400 a year, for the welded side frames of a field robot.

- The post stands upright between a sill and a top rail, 420 mm apart face to face. Datum: its foot.
- It carries the pivot of a wheel's suspension arm, 158 mm up and 61 mm in front of or behind its centreline. The pivot's two cheek plates are 100 mm high and lie 60 mm apart, against the post's inboard and outboard sides.
- Two posts stand at 320 mm centres; the battery and its tray need at least 275 mm between them.
- A plastic cover is held to the inboard side by 4.2 mm tapping screws at 25, 245 and 335 mm.
- Two fairing supports are welded to the outboard side, at 230 and 325 mm.
- Worst load, at the tyre, 358 mm below the pivot and 130 mm outboard: 222 N outward, 370 N up.
- Mud, rain and washing.

The tyre's load bends the post across the robot: 222 N × 0.358 m + 370 N × 0.130 m = 128 N m. The cheeks already ask for 60 mm in that direction, so a rectangular tube with its long side across suits both.

60 × 30 × 3 mm tube has a section modulus of 7,500 mm³ that way, which gives 17 MPa. That leaves ample room for the strength that 6061-T6 loses beside welds. The 30 mm side leaves 290 mm between the posts, 15 mm more than the battery needs.

The post is sawn square to 420 mm, so its ends butt on sill and rail without coping. Three 3.3 mm pilot holes on the middle of the inboard side take the cover's screws. They also let hot air out while the ends are welded shut. The cheeks and fairing supports need no holes, as they are welded on.

CAD program (CadQuery, mm):

```python
"""Post, lying along X with its origin at mid-length: its foot is at x = -210, its top at x = 210, and its inboard side faces -Y."""

import cadquery as cq

TUBE_W, TUBE_H, TUBE_WALL = 60, 30, 3
RAIL_Z = 635
SILL_Z = 185
POST_L = RAIL_Z - SILL_Z - TUBE_H
POST_Z = (RAIL_Z + SILL_Z) / 2
COVER_SCREWS = (225, 445, 535)
PILOT = 3.3  # for 4.2 tapping screws

w = TUBE_W
h = TUBE_H
wall = TUBE_WALL
x0 = -POST_L / 2

holes = (
    cq.Workplane("XZ", origin=(0, -w / 2, 0))
    .pushPoints([(z - POST_Z, 0) for z in COVER_SCREWS])
    .circle(PILOT / 2)
    .extrude(-6)
)

result = (
    cq.Workplane("YZ", origin=(x0, 0, 0))
    .rect(w, h)
    .rect(w - 2 * wall, h - 2 * wall)
    .extrude(POST_L)
    .cut(holes)
)
```
